Links of a robot arm meet at round faces, which two equal clamp pieces draw together.
- Datum: the link axis and the plane where the faces meet.
- Each link has a rim 92 mm across, 2.3 mm thick at its edge and 3 mm where it meets an 87 mm neck. The neck ends 5.5 mm from the plane.
- The pieces must come on from the side, since both links are wider than the rims.
- A rubber ring is stretched over them afterwards, on seats 113 mm across. Nothing may stand out beyond that.
- Load: 150 N m from the drive, and up to 270 N m before a joint's brake slips, bending or twisting. A 3 mm key pin between the faces sets their angle.
- It must open with a hand key for service.
- 50,000 pieces a year.

A V groove turns a pull round the ring into a strong axial squeeze. I turn a complete ring, 113 mm across and 10.5 mm wide to fit the 11 mm between the links, and slit it into two halves with a 2 mm gap. The groove touches only the sloping flanks; floor and lips stand clear.

Each half has one screw hole and one M5 thread, so both are the same part. At 4.4 kN a screw, the faces meet with up to 31 kN. A bending load of 270 N m needs about 14 kN to keep them closed. Twist is to be tested up to 270 N m, because friction lowers the pull away from the screws.

The screw head sits 10 mm from the middle plane. At 8 mm its counterbore would break into the groove. About 47 mm² of metal remains beside it, at 94 MPa plus bending from the offset screw, hence 7075-T6.

CAD program (FreeCAD, mm):

```python
"""Large clamp."""

import math
import FreeCAD as App
import Part
from FreeCAD import Vector

PITCH = {2: 0.4, 2.5: 0.45, 3: 0.5, 4: 0.7, 5: 0.8, 6: 1, 8: 1.25}
DRILL_POINT = 140
VEE_TIP = 2.3
VEE_ROOT = 3
VEE_HEIGHT = 2.5
CLAMP_WIDTH, CLAMP_GAP, CLAMP_SEAT, CLAMP_PLAY, CLAMP_POCKET = 10.5, 2, 10, 0.4, 8.8  # the screws take 4 N m, and pull with 4.4 kN
CLAMP_NOTCH_R = 2


class VEE:
    neck_r = 43.5
    screw_r = 50
    clamp_r = 56.5


def slope(angle):
    return math.tan(math.radians(angle))


def spin(points):
    """Revolves (radius, z) corners about the Z axis."""
    corners = [Vector(r, 0, z) for r, z in points]
    face = Part.Face(Part.makePolygon(corners + corners[:1]))
    return face.revolve(Vector(0, 0, 0), Vector(0, 0, 1), 360)


def tap_drill(d, depth):
    """Pitch, core diameter and drilled depth of tapped holes."""
    pitch = PITCH[d]
    return pitch, round(d - pitch, 2), depth + 2 * pitch


def clamp_groove(vee):
    """Half of the V groove: its flank lies on the rim, its floor and its lips stand clear."""
    rise = CLAMP_PLAY * (VEE_ROOT - VEE_TIP) / VEE_HEIGHT
    return [(vee.neck_r + CLAMP_PLAY, VEE_ROOT - rise), (vee.neck_r + VEE_HEIGHT + CLAMP_PLAY, VEE_TIP - rise)]


def clamp_holes(vee):
    along = Vector(0, 1, 0)
    start = CLAMP_GAP / 2
    screw = Part.makeCylinder(5.5 / 2, CLAMP_SEAT - start, Vector(vee.screw_r, start, 0), along)

    d, depth = 5, 10.5
    _, core, drilled = tap_drill(d, depth)
    place = Vector(-vee.screw_r, start, 0)
    thread = Part.makeCylinder(d / 2, depth, place, along).multiFuse([
        Part.makeCylinder(core / 2, drilled, place, along),
        Part.makeCone(core / 2, 0, core / 2 / slope(DRILL_POINT / 2), place + along * drilled, along),
    ]).removeSplitter()
    return [screw, thread]


def clamp_pocket(vee):
    """The screw's head lies far enough round the ring for a web to stand between its counterbore and the V groove."""
    depth = vee.clamp_r / 2
    return Part.makeCylinder(CLAMP_POCKET / 2, depth, Vector(vee.screw_r, CLAMP_SEAT, 0), Vector(0, 1, 0))


def clamp_notch(vee):
    """Inner corner of the flat that takes the feather edge off the counterbore."""
    return vee.screw_r + 3.3, CLAMP_SEAT + 0.5


vee = VEE

half, groove, (x, y) = CLAMP_WIDTH / 2, clamp_groove(vee), clamp_notch(vee)
clamp = spin([(groove[0][0], -half), (vee.clamp_r, -half), (vee.clamp_r, half), (groove[0][0], half), *groove, *((r, -z) for r, z in groove[::-1])])

size = vee.clamp_r + 5
clamp = clamp.common(Part.makeBox(2 * size, size, 2 * size, Vector(-size, CLAMP_GAP / 2, -size)))

notch = Part.makeBox(vee.clamp_r - x, vee.clamp_r - y, CLAMP_WIDTH, Vector(x, y, -half))
corner = [e for e in notch.Edges if e.CenterOfMass.distanceToPoint(Vector(x, y, 0)) < 1e-4]
clamp = clamp.cut(notch.makeFillet(CLAMP_NOTCH_R, corner))

for hole in [*clamp_holes(vee), clamp_pocket(vee)]:
    clamp = clamp.cut(hole)

result = clamp
Part.show(result)
```
